We need the part that closes the back of a joint reducer and carries the host's motor plate. Take z from the reducer's output face.

The fixed case has a 145 flange ending at z 40 and a neck that runs on to z 64, with an O-ring in it. The neck is 119.98 across up to a grease channel at z 48.6 to 54.7, and 119.9 behind it. Inside, a carrier turns and ends at z 66; its four bolt heads, 10 across on a 79.2 circle, stand out to z 70. A 48 shaft passes through at 2,000 rpm, sealed by a 48 x 62 x 7 lip seal.

The motor plate is bored 120 H7. Twelve M6 bolts on a 132 circle clamp plate, cover and case; four M4 x 35 on that circle hold the cover alone. Clockwise from the fill port, as seen on the output face, the M6 stand every 30 degrees from 20, the M4 every 90 from 60. Grease must enter the channel from outside while air leaves from behind the neck, through M5 plugs with 9 mm heads that may not stand proud. Yearly need: 600.

No roller runs on this part, so it is plain C45, turned from bar and left soft.

The 120 bore slides over the neck's 119.9 end with 0.05 a side, which guides the cover on and also parts fresh grease from the vent; the 119.98 front then centres it. With 145 outside, the wall is 12.5: the 7 mm bolt holes keep 2.5 inside and 3 outside. A 120 pilot, 5 high, centres the motor plate.

The floor lies at z 66.5, 0.5 behind the carrier. Only the bolt heads need more, so a ring 12.7 wide and 4 deep is cut for them, which leaves 0.5 behind the heads and keeps 2.25 of wall round the seal's seat.

Both ports lie at z 59, with counterbores 3.5 deep that sink the plugs. A shallow keyseat in the bore leads one forward to the channel; another leads the second back past the neck's end. The M4 heads sit 6.5 deep, so the screws reach 11.5 into the case.

The model, in CadQuery:

```python
"""Rear cover."""

import math
import cadquery as cq

EDGE = 0.5  # chamfer of rims and lead-ins
OUTSIDE_D = 145
PILOT_D = 120  # the motor plate's pilot, h7, and the bore over the case's neck, which may not come out smaller
SEAM_Z = 40
CASE_CIRCLE = 132
MOUNT_HOLE, MOUNT_ANGLES = 7, range(20, 360, 30)  # for the host's M6 bolts
SHOULDER_Z = 70
COVER_END_Z = 75  # end of the pilot for the host's motor plate
COVER_FLOOR_Z = 66.5
RECESS_W, RECESS_DEPTH = 12.7, 4  # a ring in the floor, in which the carrier bolts' heads go round
SCREW_ANGLES = range(60, 360, 90)
SCREW_SEAT_Z, SCREW_HOLE, SCREW_BORE = 63.5, 4.5, 8
PORT_Z, PORT_D, PORT_DEPTH, PORT_THREAD = 59, 9.525, 3.5, 5
PORT_ANGLES = (0, -20)
POCKET_ZS = (52, 60)  # a keyseat in the bore leads the fill port forward to the channel, another the vent back past the case's end
POCKET_D, POCKET_W, POCKET_DEPTH = 16, 6, 1.5
REAR_SEAL, REAR_SEAL_Z = (48, 62, 7), 67.5
SEAL_LIP_D = 51  # bore of the shoulder in front of the rear seal
POST_R = 39.6


def polar(radius, angle):
    return radius * math.cos(math.radians(angle)), radius * math.sin(math.radians(angle))


def circle_of(diameter, angles):
    return [polar(diameter / 2, angle) for angle in angles]


MOUNT_SPOTS = circle_of(CASE_CIRCLE, MOUNT_ANGLES)
SCREW_SPOTS = circle_of(CASE_CIRCLE, SCREW_ANGLES)


def section(corners):
    """Half a turned section, from (diameter, z) corners."""
    return cq.Workplane("XZ").polyline([(d / 2, z) for d, z in corners]).close()


COVER_OUTSIDE = [
    (OUTSIDE_D - 2 * EDGE, SEAM_Z), (OUTSIDE_D, SEAM_Z + EDGE), (OUTSIDE_D, SHOULDER_Z - 2 * EDGE), (OUTSIDE_D - 4 * EDGE, SHOULDER_Z),
    (PILOT_D, SHOULDER_Z), (PILOT_D, COVER_END_Z - EDGE), (PILOT_D - 2 * EDGE, COVER_END_Z)]
COVER_INSIDE = [
    (PILOT_D + 2 * EDGE, SEAM_Z), (PILOT_D, SEAM_Z + 3 * EDGE), (PILOT_D, COVER_FLOOR_Z),
    (SEAL_LIP_D, COVER_FLOOR_Z), (SEAL_LIP_D, REAR_SEAL_Z), (REAR_SEAL[1], REAR_SEAL_Z),
    (REAR_SEAL[1], COVER_END_Z - EDGE), (REAR_SEAL[1] + 2 * EDGE, COVER_END_Z)]


def port_seat(angle):
    """The floor of a grease port's counterbore, z pointing outward."""
    return cq.Plane(
        origin=(*polar(OUTSIDE_D / 2 - PORT_DEPTH, angle), PORT_Z), xDir=(0, 0, 1), normal=(*polar(1, angle), 0))


shoulder = cq.Workplane("XY", origin=(0, 0, SHOULDER_Z))

cover = (
    section(COVER_OUTSIDE + COVER_INSIDE[::-1])
    .revolve(360, (0, 0, 0), (0, 1, 0))
    .copyWorkplane(shoulder)
    .pushPoints(MOUNT_SPOTS)
    .hole(MOUNT_HOLE)
    .copyWorkplane(shoulder)
    .pushPoints(SCREW_SPOTS)
    .cboreHole(SCREW_HOLE, SCREW_BORE, SHOULDER_Z - SCREW_SEAT_Z)
)

for angle, pocket_z in zip(PORT_ANGLES, POCKET_ZS):
    seat = port_seat(angle)
    counterbore = cq.Workplane(seat).circle(PORT_D / 2).extrude(PORT_DEPTH)
    thread = cq.Workplane(seat).circle(PORT_THREAD / 2).extrude(-(OUTSIDE_D - PILOT_D) / 2)
    pocket = (
        cq.Workplane("XY", origin=(*polar((PILOT_D - POCKET_D) / 2 + POCKET_DEPTH, angle), pocket_z))
        .circle(POCKET_D / 2)
        .extrude(POCKET_W)
    )
    cover = cover.cut(counterbore).cut(thread).cut(pocket)

recess = (
    cq.Workplane("XY", origin=(0, 0, COVER_FLOOR_Z))
    .circle(POST_R + RECESS_W / 2)
    .circle(POST_R - RECESS_W / 2)
    .extrude(RECESS_DEPTH)
)
cover = cover.cut(recess)

result = cover
```
